Four of these carry the motors of a 300 g quadcopter. The same piece must fit every corner, turned over or half round. Datum: motor axis, front right corner, X right, Y to the nose, mm.

- Motor: 9 g, 2.5 N of thrust along the axis, four M2 screws on the X and Y directions on any circle from 9 to 12, shaft clip up to 4 across.
- Roots: clamped between two flat plates by M2 screws at (-27.6, -25) and (-33.5, 15.95).
- The arm's thickness sets the gap between those plates, where nuts 1.5 high must also fit.
- A screw head 3.5 across stands in the gap at (-36.75, -25); stay clear of it.
- The arm lies in the propeller's airflow, so it should block little of it, and it should be stiff against motor vibration.
- 8,000 a year; owners buy it as a crash spare.

Two clamp points suggest a V. Each strut is a straight line from the motor to a root, 3 mm wide at the motor for the airflow and widening to a 6 mm eye, where the bending is greatest. Half the thrust at 37 mm gives 46 N mm, under 10 MPa outside the clamp, so stiffness and not strength sets the 2.5 mm thickness. That also clears the nuts.

The piece is FR4, drilled and routed. The struts stand 68 degrees apart, so the nest is turned to bring each within about 11 degrees of the weave.

The pad has four lobes, 18 mm across. Radial slots 2.1 mm wide cover the motor circles, with a 4.5 mm hole for the clip. The pad is the same from both faces, so the arm can be turned over.

The inner root has a foot reaching 3.5 mm further inward for more clamped length. It stops 0.9 mm from the screw head. Strut roots are rounded at 0.8 mm for a 1.5 mm cutter.

The part in build123d (millimetres):

```python
"""Arm. The front right arm, about its rotor. Turned over or half round, it serves the other corners."""

from math import atan2, cos, degrees, radians, sin
from build123d import *

ARM_T = 2.5
BLEND_R = 2
SCREW_HOLE = 2.2
ROTOR_X = 99 / 2
ROTOR_Y = 75.5 / 2
CENTRE_POST_X = 21.9
CENTRE_POST_Y = 12.75
END_POST_Y = 53.7
ACTION_CAM = 32  # M2 square for an action camera, which shares two standoff screws
END_POST_X = ACTION_CAM / 2
EYE_R = 3  # material round each clamp screw
MOTOR_PCD = (9, 12)
MOTOR_SLOT_W = 2.1
SHAFT_HOLE = 4.5
PAD_LOBE_R = 3.2
PAD_SPAN = 18
STRUT_W = 3  # at the rotor; it widens to the root's eye
STRUT_ROOT_R = 0.8  # for a 1.5 mm cutter
FOOT_L = 3.5  # inner root's reach under the deck


def polar(centre, radius, angle):
    return (centre[0] + radius * cos(radians(angle)), centre[1] + radius * sin(radians(angle)))


def bearing(start, end):
    return degrees(atan2(end[1] - start[1], end[0] - start[0]))


def sharp(sketch, near=None, within=0):
    """The sharp corners of a sketch being built: all, or those within a distance of some points."""
    ends = [(edge.position_at(end), edge.tangent_at(end)) for edge in sketch.edges() for end in (0, 1)]
    found = []
    for vertex in sketch.vertices():
        at = Vector(vertex)
        ways = [way for end, way in ends if (end - at).length < 1e-4]
        if abs(ways[0].dot(ways[1])) < 0.9999 and (near is None or any((at - Vector(p)).length < within for p in near)):
            found.append(vertex)
    return found


ARM_ROOTS = [(CENTRE_POST_X - ROTOR_X, CENTRE_POST_Y - ROTOR_Y), (END_POST_X - ROTOR_X, END_POST_Y - ROTOR_Y)]

inner = ARM_ROOTS[0]
with BuildPart() as arm:
    with BuildSketch():
        for root in ARM_ROOTS:  # each strut ends in an eye between the plates
            way = bearing((0, 0), root)
            flare = degrees(atan2(EYE_R - STRUT_W / 2, Vector(root).length))
            with BuildLine():
                left, right = polar(root, EYE_R, way + 90 + flare), polar(root, EYE_R, way - 90 - flare)
                Polyline(left, polar((0, 0), STRUT_W / 2, way + 90 + flare), polar((0, 0), STRUT_W / 2, way - 90 - flare), right)
                ThreePointArc(right, polar(root, EYE_R, way), left)
            make_face()
        with Locations((inner[0] - FOOT_L / 2, inner[1])):
            SlotCenterToCenter(FOOT_L, 2 * EYE_R)
        with BuildSketch(mode=Mode.PRIVATE) as pad:
            for angle in (0, 90):
                SlotOverall(PAD_SPAN, 2 * PAD_LOBE_R, rotation=angle)
            fillet(sharp(pad), BLEND_R)
        add(pad.sketch)
        offset(amount=STRUT_ROOT_R)  # out and back: rounds the roots of the struts
        offset(amount=-STRUT_ROOT_R)
    extrude(amount=ARM_T)
    with BuildSketch():
        with PolarLocations(sum(MOTOR_PCD) / 4, 4):
            SlotCenterToCenter((MOTOR_PCD[1] - MOTOR_PCD[0]) / 2, MOTOR_SLOT_W)
    extrude(amount=ARM_T, mode=Mode.SUBTRACT)
    Hole(SHAFT_HOLE / 2)
    with Locations(*ARM_ROOTS):
        Hole(SCREW_HOLE / 2)

result = arm.part
```
